The rear end of a hollow forearm spindle needs support and an oil seal where it leaves the elbow casting. Measured inward from the casting's rear face, the housing bore is 144 mm to a depth of 18, then 140. The spindle has a 58 mm sealing track from 2 to 14 mm deep and a 60 mm bearing seat beyond it.

The part holds a 60 × 78 × 10 mm ball bearing, 16 to 26 mm deep, and a 58 × 80 × 8 mm lip seal. A cover plate with an 88 mm opening closes the rear face and holds the part in. Gear forces load the bearing with about 1 kN, and the room inside is an oil bath. Yearly need: 1,500.

All the working surfaces are round and share one axis, so the part is turned from 6061-T6 tube. Aluminium is enough: 1 kN on a seat of 78 × 10 mm is 1.3 MPa.

The body is 143.88 mm across and 18 mm long, and stops on the step in the housing bore. A 90 mm nose goes 8 mm further in, with 6 mm of wall round the bearing. The seat is 0.012 mm under the bearing's size, for a light press fit.

A 4 mm web with a 73 mm bore separates bearing and seal, and gives each a shoulder. The seal goes in from the rear, so it can be reached through the plate's opening. Round the outside, a groove 2 mm wide and 1.09 deep takes a 1.5 mm O-ring. With 0.06 mm of play it is squeezed by 0.35 mm, or 23%.

CAD program (build123d, mm):

```python
"""Bearing carrier. z runs inward along the spindle's axis; the casting's rear face lies at z = 74."""

from collections import namedtuple
from build123d import *

Ring = namedtuple("Ring", "bore outer width")
LEAD_IN = 0.5
WIDE_SLIP = 0.12  # play on diameter of a pilot over 100, taken off the spigot
PRESS = 0.012
GROOVE = (2, 1.15)
B6812 = Ring(60, 78, 10)
J4_REAR_SEAL = Ring(58, 80, 8)
UP = Location()
RIGHT = Location(Plane.XZ)
BARREL_BACK = 74
J4_CARRIER = 144
J4_CARRIER_END = 92
CARRIER_RING_Z = 80


def outline(frame, points, z=0):
    """A sketch through corners (x, y) or (x, y, radius)."""
    with BuildSketch(Plane(frame).offset(z)) as sketch:
        turn = sum(a[0] * b[1] - a[1] * b[0] for a, b in zip(points, points[1:] + points[:1]))
        Polygon(*[p[:2] for p in (points if turn > 0 else points[::-1])], align=None)
        for x, y, radius in (p for p in points if len(p) == 3):
            fillet(sketch.vertices().sort_by_distance((x, y, 0))[0], radius)
    return sketch.sketch


def broken(profile, size=LEAD_IN):
    """A profile of (diameter, z) as (radius, z), with its square outside corners chamfered; a third number is that corner's own chamfer."""
    points = [Vector(p[0] / 2, p[1]) for p in profile]
    turn = sum(a.cross(b).Z for a, b in zip(points, points[1:] + points[:1]))
    result = []
    for k, here in enumerate(points):
        back, on = points[k - 1] - here, points[(k + 1) % len(points)] - here
        square = abs(back.dot(on)) < 1e-6 and on.cross(back).Z * turn > 0 and here.X > 0 and min(back.length, on.length) > 2.5 * size
        cut = profile[k][2] if len(profile[k]) == 3 else size * square
        result += [here + back.normalized() * cut, here + on.normalized() * cut] if cut else [here]
    return [(p.X, p.Y) for p in result]


def turned(profile, frame=UP, edge=LEAD_IN, mode=Mode.ADD):
    revolve(outline(frame * RIGHT, broken(profile, edge)), Axis(frame), mode=mode)


def annulus(ring, z=0):
    return [(ring.bore, z), (ring.outer, z), (ring.outer, z + ring.width), (ring.bore, z + ring.width)]


BEARING_CARRIER = [(J4_REAR_SEAL.outer, BARREL_BACK), (J4_CARRIER - WIDE_SLIP, BARREL_BACK), (J4_CARRIER - WIDE_SLIP, J4_CARRIER_END), (90, J4_CARRIER_END), (90, 100),
                   (B6812.outer - PRESS, 100), (B6812.outer - PRESS, 90), (73, 90), (73, 86), (J4_REAR_SEAL.outer, 86)]

with BuildPart() as carrier:
    turned(BEARING_CARRIER)
    turned(annulus(Ring(J4_CARRIER - 2 * GROOVE[1], J4_CARRIER, GROOVE[0]), CARRIER_RING_Z), edge=0, mode=Mode.SUBTRACT)

result = carrier.part
```
